Between a servo motor's rear bracket, which may reach 95 °C, and its encoder sits a base that slows the heat and positions what is behind it. From the bracket's face (z = 0, positive to the rear), the bracket has a 36 mm centring hole, with M3 threads at (±33, 0) for the encoder and at (45, −29), (29, 45), (−45, 29) and (−29, −45) for the cover. A 16 mm shaft turns in the middle. The encoder's spring leaf seats at z = 6 on the first two; the encoder is 48 mm across, and the back of its circuit board lies at z = 28.6. The cover's face stands at z = 5 over a 2 mm gasket squeezed to 1.5, with an 89 mm mouth and a tower 40 mm wide reaching 65 mm above the axis. The cover's foot is 97 mm round, with four lugs at the cover screws, whose outer sides lie 51 mm from the axis. Loose signal wires lie in the tower above the encoder. The joint to the bracket must be watertight. Yearly need is 20,000.

PPS-GF40 conducts far less heat than the aluminium round it and stays stiff at 95 °C under screw load. Injection moulding makes plate, posts, lip and shelf in one piece.

The plate is 3.5 thick and follows the cover's foot. Inside it thins to a 2.5 floor. Four stops 1.5 high at the cover screws bring the cover to z = 5, so the gasket's squeeze does not depend on torque.

A 35.8 collar enters the bracket's hole, and a lip 88.4 across centres the cover's mouth. Two 8 mm posts carry the leaf at z = 6. A groove 1.2 deep underneath takes an O-ring of 1.5 cord, which seals to the bracket.

A curved shelf, 2.5 thick at its root and 1.7 at its top, and 65° wide over its round ends, rises to z = 31 at radius 26.5. It stands 2.5 off the encoder and keeps the wires away from it. The plate is cored under the tower to even out the wall.

The model, in FreeCAD:

```python
"""Heat barrier. Lies on the rear bracket, centres the cover, and carries the encoder's leaf and the slack of its harness."""

import FreeCAD as App
import Part
from FreeCAD import Vector
from math import atan2, cos, degrees, radians, sin, sqrt, tan

BLEND_R = 3
BODY_TO = 115
COVER_FROM = 120
COVER_TO = 161
TOWER_TOP = 65
CORE_DRAFT = 3
CORD = 1.5
CORD_SEAT = 1.2
GASKET_GAP = 1.5
STOP_D = 6
REGISTER_D = 36
NECK_D = 16
CUP_DRAFT = 0.8
COVER_L = COVER_TO - COVER_FROM
FOOT_R = 48.5
MOUTH_R = 44.5
LUG_OUT = 51
LUG_LONG = 33.5
LUG_SHORT = 23.5
LUG_SCREW = (45, -29)
TOWER_W = 38.4
BARRIER_T, BARRIER_FLOOR, BARRIER_EDGE = COVER_FROM - BODY_TO - GASKET_GAP, 2.5, 0.6
BARRIER_RING_D, BARRIER_LIP_TO = 88, COVER_FROM + 2  # its O-ring, and the lip that centres the cover
SHELF_R, SHELF_SPAN, SHELF_TO = (26.5, 29), 60, 146  # keeps the harness off the encoder
LEAF_AT = 121
WING_X = 33
WING_PAD_D = 8
CLEAR = {2: 2.2, 2.5: 2.7, 3: 3.4, 4: 4.5}
SHARP_R = 0.001  # the hollow corners beside the tower


def lean(height, angle=CORE_DRAFT):
    return height * tan(radians(angle))


def pinwheel(x, y):
    return [(x, y), (-y, x), (-x, -y), (y, -x)]


COVER_SCREWS = pinwheel(*LUG_SCREW)
WINGS = [(WING_X, 0), (-WING_X, 0)]


def section(*points):
    """A closed outline through (r, z), revolved about Z."""
    outline = [Vector(r, 0, z) for r, z in points]
    face = Part.Face(Part.makePolygon(outline + outline[:1]))
    return face.revolve(Vector(0, 0, 0), Vector(0, 0, 1), 360)


def outline(arcs, z, inset=0):
    """Closed wire through arcs (x, y, radius, from, to), joined by lines; hollow arcs run clockwise."""
    edges, last = [], None
    ends = []
    for x, y, r, a, b in arcs:
        r += -inset if b > a else inset
        ends.append([Vector(x + r * cos(radians(t)), y + r * sin(radians(t)), z) for t in (a, (a + b) / 2, b)])
    last = ends[-1][2]
    for start, middle, end in ends:
        if (start - last).Length > 1e-5:
            edges.append(Part.LineSegment(last, start).toShape())
        edges.append(Part.Arc(start, middle, end).toShape())
        last = end
    return Part.Wire(edges)


def drafted(arcs, z, height, angle):
    """Prism on the outline, narrowing upwards."""
    return Part.makeLoft([outline(arcs, z), outline(arcs, z + height, lean(height, angle))], True, True)


def cover_foot(grow=0):
    """Outline of the cover's foot, its gasket and the heat barrier: four lugs in a pinwheel."""
    foot, out, blend = FOOT_R + grow, LUG_OUT + grow, BLEND_R - grow
    long, short = LUG_LONG + grow, LUG_SHORT + grow
    side = TOWER_W / 2 + lean(COVER_L, CUP_DRAFT) + grow
    x1, y1 = sqrt((foot + blend) ** 2 - (long + blend) ** 2), -long - blend
    x2, y2 = sqrt((foot + blend) ** 2 - (short + blend) ** 2), short + blend
    a1, a2 = degrees(atan2(y1, x1)), degrees(atan2(y2, x2))
    arcs = []
    for i, turn in enumerate(range(0, 360, 90)):
        lug = [(x1, y1, blend, a1 + 180, 90), (out - 3.2, 3.2 - long, 3.2, -90, 0)]
        if turn != 90:
            lug += [(out - 3.2, short - 3.2, 3.2, 0, 90), (x2, y2, blend, -90, a2 - 180)]
        for x, y, r, a, b in lug:
            x, y = pinwheel(x, y)[i]
            arcs.append((x, y, r, a + turn, b + turn))
        leave = a2 + turn
        if turn == 90:  # the upper lug ends in the tower
            x = -side - SHARP_R
            y = sqrt((foot + SHARP_R) ** 2 - x ** 2)
            leave = degrees(atan2(y, x))
            arcs += [
                (side + SHARP_R, out + SHARP_R, SHARP_R, -90, -180),
                (side - 1.5, TOWER_TOP - 1.5, 1.5, 0, 90),
                (1.5 - side, TOWER_TOP - 1.5, 1.5, 90, 180),
                (x, y, SHARP_R, 0, leave - 180),
            ]
        arcs.append((0, 0, foot, leave, turn + 90 + a1))
    return arcs


lip, post, groove, collar = MOUTH_R - 0.3, LEAF_AT - BODY_TO, BARRIER_RING_D / 2 + CORD / 2, REGISTER_D / 2 - 0.1
top = BARRIER_LIP_TO - BODY_TO

barrier = drafted(cover_foot(BARRIER_EDGE), 0, BARRIER_T, 1.5)
barrier = barrier.fuse(section((0, BARRIER_T), (lip, BARRIER_T), (lip - 0.1, top - 0.5), (lip - 0.6, top), (0, top)))
dish = Part.makeCone(lip - 2.5, lip - 2.2, top - BARRIER_FLOOR, Vector(0, 0, BARRIER_FLOOR))
dish = dish.makeFillet(1, [e for e in dish.Edges if e.BoundBox.ZMax < BARRIER_FLOOR + 0.01])
barrier = barrier.cut(dish)
barrier = barrier.fuse(section((collar - 2, 0), (collar - 1.8, -3), (collar - 0.5, -3), (collar - 0.05, -2.5), (collar, 0)))
barrier = barrier.cut(section((groove - 1.15, 0), (groove + 1.15, 0), (groove + 1.05, CORD_SEAT), (groove - 1.05, CORD_SEAT)))

added = []
for x, y in WINGS:
    added.append(Part.makeCone(WING_PAD_D / 2, WING_PAD_D / 2 - 0.2, post - BARRIER_FLOOR, Vector(x, y, BARRIER_FLOOR)))
for x, y in COVER_SCREWS:  # stops for the cover's lugs
    added.append(Part.makeCone(STOP_D / 2, STOP_D / 2 - 0.1, GASKET_GAP, Vector(x, y, BARRIER_T)))

middle, half = sum(SHELF_R) / 2, (SHELF_R[1] - SHELF_R[0]) / 2
a, b = 90 - SHELF_SPAN / 2, 90 + SHELF_SPAN / 2
shelf = [
    (0, 0, SHELF_R[1], a, b),
    (middle * cos(radians(b)), middle * sin(radians(b)), half, b, b + 180),
    (0, 0, SHELF_R[0], b, a),
    (middle * cos(radians(a)), middle * sin(radians(a)), half, a - 180, a),
]
added.append(drafted(shelf, BARRIER_FLOOR, SHELF_TO - BODY_TO - BARRIER_FLOOR, 0.8))
barrier = barrier.fuse(added).removeSplitter()

# roots of the pads and the shelf on the floor
roots = [
    e for e in barrier.Edges
    if abs(e.BoundBox.ZMin - BARRIER_FLOOR) < 0.01
    and abs(e.BoundBox.ZMax - BARRIER_FLOOR) < 0.01
    and e.BoundBox.XLength < 40
]
barrier = barrier.makeFillet(0.8, roots)

# cored under the tower
x, y = (TOWER_W - 8) / 2 - 2, 11 / 2 - 2
core_y = (FOOT_R + TOWER_TOP) / 2 - 1
core = [
    (x, core_y - y, 2, -90, 0),
    (x, core_y + y, 2, 0, 90),
    (-x, core_y + y, 2, 90, 180),
    (-x, core_y - y, 2, 180, 270),
]
cuts = [drafted(core, 0, BARRIER_T - BARRIER_FLOOR, CORE_DRAFT)]
for spots, d in (([(0, 0)], NECK_D + 2), (WINGS + COVER_SCREWS, CLEAR[3])):
    for x, y in spots:
        cuts.append(Part.makeCone(d / 2, d / 2 + lean(post, 1), post, Vector(x, y, 0)))

result = barrier.cut(cuts)
Part.show(result)
```
